Two straps on opposite sides clamp a coolant pump's casing to its head, each with 2.7 kN. Design the strap; 16,000 a year.

Datum: pump axis and underside of the bottom cap, z up. The casing wall, 86.4 to 88 mm diameter, stands on that cap. Below the cap a hook plate, 25 mm wide, spans z = −4 to 0; its outer end, 44.1 mm from the axis, is welded to your strap. The cap's skirt has a 26 mm gap for it.

The head's side is 44.1 mm from the axis up to z = 287.7, then leans in 8°. An M8 stud with a 7.2 mm plain shank is welded to the strap's top. Its axis passes 46.1 mm from the pump axis at z = 287.8, leaning in 8°, and its shank starts 10 mm further up that line.

The assembled pump must pass a 101 mm round opening. It hangs in coolant.

The opening and the hook's offset load settle the section between them. I take stainless 304 strip, 25 mm wide to suit the hook and the skirt's gap.

At 4 mm thick, the outer corners are √(48.1² + 12.5²) = 49.7 mm from the axis, inside the 50.5 limit. At 5 mm they would be at 50.7 and foul. The casing wall presses on the hook about 3.1 mm inside the strap's centre: 2,700 × 3.1 / 66.7 = 125 MPa bending, plus 27 MPa tension. A 3 mm strap would see over 220 MPa, about the yield point of 304.

The strip is cropped in a die and bent 8° on the brake, with a 6 mm inside radius, so that its upper end lies in line with the stud and the pull stays straight. There it is forked, 7.3 mm wide and 9 mm deep, and the shank is welded along both prongs. The prongs carry 2,700 / 71 = 38 MPa.

The part in CadQuery (millimetres):

```python
"""Strap. The stud is welded into the fork at its upper end.

The solid's y runs outward from the strap's inner face, 44.1 mm from the pump axis; its z = 0 is the cap's underside.
The constants ending in _Z count from the tank lid, 345.8 mm above that.
"""

from math import cos, radians, sin, tan
import cadquery as cq

PITCH = 21
CHAMBERS = 11
STACK_Z = -60
INLET_L = 54
SHEET = 0.8
STRAP_W = 25
STRAP_T = 4
KNEE_Z, KNEE_ANGLE, KNEE_R, FORK_END, FORK_L, FORK_W = -58, 8, 6, 19, 9, 7.3  # the strap leans in over the head's foot, in line with its stud
INLET_Z = STACK_Z - CHAMBERS * PITCH
BELL_Z = INLET_Z - INLET_L
HOOK_Z = BELL_Z - SHEET

a, knee_z = radians(KNEE_ANGLE), KNEE_Z - HOOK_Z
knee = cq.Plane(origin=(0, STRAP_T / 2, knee_z), xDir=(1, 0, 0), normal=(0, -sin(a), cos(a)))
mitre = STRAP_T / 2 * tan(a / 2)
outer_end = knee.toWorldCoords((0, STRAP_T / 2, FORK_END))
inner_end = knee.toWorldCoords((0, -STRAP_T / 2, FORK_END))

strap = (
    cq.Workplane("YZ")
    .polyline([
        (STRAP_T, -STRAP_T),
        (STRAP_T, knee_z + mitre),
        (outer_end.y, outer_end.z),
        (inner_end.y, inner_end.z),
        (0, knee_z - mitre),
        (0, -STRAP_T),
    ])
    .close()
    .extrude(STRAP_W / 2, both=True)
    .edges(cq.selectors.NearestToPointSelector((0, STRAP_T, knee_z + mitre)))
    .fillet(KNEE_R + STRAP_T)
    .edges(cq.selectors.NearestToPointSelector((0, 0, knee_z - mitre)))
    .fillet(KNEE_R)
)

fork = cq.Workplane(knee).workplane(offset=FORK_END).box(FORK_W, 2 * STRAP_T, 2 * FORK_L)

result = strap.cut(fork)
```
